In the folding arm hinge of a quadcopter, this part carries the force of a spring stack, 1,500 N, through a fixed cheek to the turning tongue, so that the arm stays where it is put. Measured from the tongue's face along a 3.97 mm pin, a washer of 9 x 4.2 x 0.5 mm comes first, and the cheek reaches from 1.02 to 4 mm with a 7.5 mm hole. The disc springs outside it are 10 mm across with a 4.2 mm bore. A bush seat opens to 6.1 mm in the tongue's face and must not take the load. Tolerances and wear need 0.5 mm of travel. It works outdoors; 480 a year.

The force must reach the tongue whatever the gap in the clevis, so the part slides in the cheek. It is a flanged sleeve turned from 303, which resists rain and cuts easily.

The 7.47 mm stem has 0.03 mm of play in the cheek and a 4 mm bore for the pin. Its end, chamfered by 0.1 mm, bears outside the bush seat, on a ring from 6.1 to 7.27 mm: 1,500 N / 12.3 mm² = 122 MPa on the tongue.

The stem is 4 mm long. From the washer it ends 4.5 mm above the tongue, so the flange stands 0.5 mm off the cheek and never bottoms first.

The flange is 10 mm across, to match the springs, and 1.2 mm thick. As a plain cantilever its root would see about 340 MPa, more than annealed 303 yields at. The closed ring is stiffer than that, but it needs a proof load.

The part in build123d (millimetres):

```python
"""Hinge follower. It brings the disc springs' force to the tongue. Its stem's end is z = 0."""

from build123d import *

PIN_D = 4
BASE_HALF = 12
TONGUE_HALF = 8
THRUST_WASHER = (9, 4.2, 0.5)
CHEEK_HOLE, FOLLOWER_FLANGE, FOLLOWER_STAND = 7.5, (10, 1.2), 0.5  # the follower slides in the lower cheek, takes up what the clevis has to spare, and bears on the tongue outside the bush's seat
FOLLOWER_L = BASE_HALF + FOLLOWER_STAND + FOLLOWER_FLANGE[1] - TONGUE_HALF - THRUST_WASHER[2]
PIN_PLAY = 0.03


def outline(points, plane=Plane.XY, inset=0):
    with BuildSketch(plane) as sketch:
        Polygon(*points, align=None)
        if inset:
            offset(amount=-inset, kind=Kind.INTERSECTION)
    return sketch.sketch


def turn(points, mode=Mode.ADD):
    """Revolves (radius, z) points about z."""
    revolve(outline(points, Plane.XZ), Axis.Z, mode=mode)


r, hole, (flange_d, flange_t) = (CHEEK_HOLE - PIN_PLAY) / 2, PIN_D / 2, FOLLOWER_FLANGE
with BuildPart() as follower:
    turn([(hole, 0), (r - 0.1, 0), (r, 0.1), (r, FOLLOWER_L - flange_t), (flange_d / 2, FOLLOWER_L - flange_t), (flange_d / 2, FOLLOWER_L), (hole, FOLLOWER_L)])

result = follower.part
```
